Door in the side of a punch press, opened by hand to fill the grease pump and reach the air valves. y runs along the machine, x outward, z up from the floor.
- Panel: 2 mm sheet with its outer face at x 665. Its opening runs from y 510 to 1,032 and z 311 to 616.
- The door lies on the panel's outside and must cover the opening all round.
- Hinges: two butt hinges 60 mm long, on an upright axis at x 671, y 1,062, centred at z 348.5 and 578.5. The door must open past 100 degrees.
- Lock: quarter-turn type for a 22.5 mm hole, at y 572, z 452. Its cam is 76 mm long and grips the panel's inner face, 27 mm behind the lock's seat.
- Two cable sockets below, at z 145, stay accessible.
- No safety switch.
- Make 60 a year.

The lock sets the depth. Its cam grips 27 mm behind the seat, and 2 mm of that is the panel, so the door's face has to stand 25 mm out. A flange of that depth on all four sides closes the gap, rests on the panel as the door's stop, and stiffens the sheet. The flange on the hinge side also gives the hinges a face to be welded to.

The door is 570 x 353 mm and laps the opening by 24 mm all round. Its lower edge, at z 287, stays well above the cable sockets.

The lock sits 62 mm from the opening's edge. Its 76 mm cam therefore reaches 14 mm behind the panel when shut, and comes free when turned by 90 degrees.

Laser-cut and bent DC01, 2 mm thick, matches the panel and needs no tooling for 60 doors a year. Powder coating protects it.

CAD program (build123d, mm):

```python
"""Service door."""

from math import radians, tan
from build123d import *

RIGHT = (1, 0, 0)
UP = (0, 0, 1)
HERE = Location()
CUT = Mode.SUBTRACT


def facing(at, way):
    """A place whose z points along way; its x stays level."""
    across = Vector(RIGHT) if abs(way[2]) == 1 else Vector(UP).cross(Vector(way))
    return Plane(at, x_dir=across, z_dir=way).location


def each(outer, inner):
    return [a * b for a in outer for b in inner]


def span(size, middle=0):
    return (middle - size / 2, middle + size / 2)


def middle(ends):
    return sum(ends) / 2


def corners(u, v, radius=0):
    return [(u[0], v[0], radius), (u[1], v[0], radius), (u[1], v[1], radius), (u[0], v[1], radius)]


SKIN, SKIN_R = 2, 4  # covers and panels, and the inner radius of their bends
BASE_X = 665
SERVICE_DOOR_X = 690
SERVICE_DOOR_Y = (486, 1056)
SERVICE_DOOR_Z = (287, 640)
SERVICE_LOCK = facing((SERVICE_DOOR_X, 572, 452), RIGHT)


def barrel(d, z, at=(HERE,), mode=Mode.ADD):
    """A cylinder between two heights on the z of each place."""
    with Locations(*each(at, [Pos(0, 0, middle(z))])):
        Cylinder(d / 2, abs(z[1] - z[0]), mode=mode)


def bore(d, z, at=(HERE,)):
    barrel(d, z, at, CUT)


def sides_of(loop):
    return list(zip(loop, loop[1:] + loop[:1]))


def normal_of(loop):
    return sum((a.cross(b) for a, b in sides_of(loop)), Vector()).normalized()


def set_back(loop, normal, backs):
    """The loop with each side moved inward by its own amount."""
    ways = [(b - a).normalized() for a, b in sides_of(loop)]
    points = []
    for k, corner in enumerate(loop):
        before, after = corner + normal.cross(ways[k - 1]) * backs[k - 1], corner + normal.cross(ways[k]) * backs[k]
        turn = ways[k - 1].cross(ways[k]).dot(normal)
        points.append(before + ways[k - 1] * ((after - before).cross(ways[k]).dot(normal) / turn))
    return points


def bend_radius(t):
    return SKIN_R if t == SKIN else t if t < 8 else 1.5 * t


def fold(t, inside, *facets, beside=(), seam=0.2):
    """One bent blank of thickness t. Facets are the flats of its outer face, with sharp corners.

    Each facet is bent from the first earlier one that shares an edge with it; other shared edges are open seams.
    inside is a point behind the first facet. beside are the facets of other blanks that are welded to its edges, corner to corner.
    """
    loops, r = [[Vector(p) for p in facet] for facet in facets], bend_radius(t)

    def shared(i, j):
        return next(((m, n) for m, (a, b) in enumerate(sides_of(loops[i])) for n, (c, d) in enumerate(sides_of(loops[j])) if (a, b) in ((c, d), (d, c))), None)

    if normal_of(loops[0]).dot(Vector(inside) - loops[0][0]) > 0:
        loops[0].reverse()
    parents = {}
    for j in range(1, len(loops)):
        parents[j] = i = next(i for i in range(j) if shared(i, j))
        m, n = shared(i, j)
        if loops[i][m] == loops[j][n]:
            loops[j].reverse()
    normals, backs, bends = [normal_of(loop) for loop in loops], [[0] * len(loop) for loop in loops], []
    for i, j in ((i, j) for j in parents for i in range(j) if shared(i, j)):
        m, n = shared(i, j)
        a, b = sides_of(loops[i])[m]
        way, angle = (b - a).normalized(), normals[i].get_angle(normals[j])
        convex = normals[i].cross(normals[j]).dot(way) > 0
        slant = tan(radians(angle / 2))
        backs[i][m] = backs[j][n] = slant * (r + t * convex) if parents[j] == i else slant * t + seam
        if parents[j] == i:
            bends.append((i, m, j, n, way, angle, convex))
    for other in ([Vector(p) for p in facet] for facet in beside):
        for i, m in ((i, m) for i, loop in enumerate(loops) for m, (a, b) in enumerate(sides_of(loop)) if a in other and b in other):
            angle = normals[i].get_angle(normal_of(other))
            backs[i][m] = t * tan(radians(min(angle, 180 - angle) / 2))
    flats = [set_back(*one) for one in zip(loops, normals, backs)]
    solids = [Solid.extrude(Face(Wire.make_polygon(flat)), -t * normal) for flat, normal in zip(flats, normals)]
    for i, m, j, n, way, angle, convex in bends:
        (a, b), (d, c) = sides_of(flats[i])[m], sides_of(flats[j])[n]
        a, b, under = a + way * max((c - a).dot(way), 0), b + way * min((d - b).dot(way), 0), -t * normals[i]
        axis = Axis(a - (r + t) * normals[i], way) if convex else Axis(a + r * normals[i], -way)
        solids.append(Solid.revolve(Face(Wire.make_polygon([a, b, b + under, a + under])), angle, axis))
    add(solids[0].fuse(*solids[1:], tol=1e-4))


def lifted(axis, section, value):
    """A section's corners in space, at a value on the axis."""
    return [{"x": (value, p[0], p[1]), "y": (p[0], value, p[1]), "z": (p[0], p[1], value)}[axis] for p in section]


def between(a, b, closed=False):
    """The facets that join two rows of points."""
    return [[a[k], a[(k + 1) % len(a)], b[(k + 1) % len(a)], b[k]] for k in range(len(a) - (not closed))]


def tray(t, axis, section, face, rim):
    """A panel at face, with a flange on every side that reaches rim."""
    panel, edge = lifted(axis, section, face), lifted(axis, section, rim)
    fold(t, edge[0], panel, *between(panel, edge, True))


with BuildPart() as part:
    tray(SKIN, "x", corners(SERVICE_DOOR_Y, SERVICE_DOOR_Z), SERVICE_DOOR_X, BASE_X)
    bore(22.5, span(10), [SERVICE_LOCK])

result = part.part
```
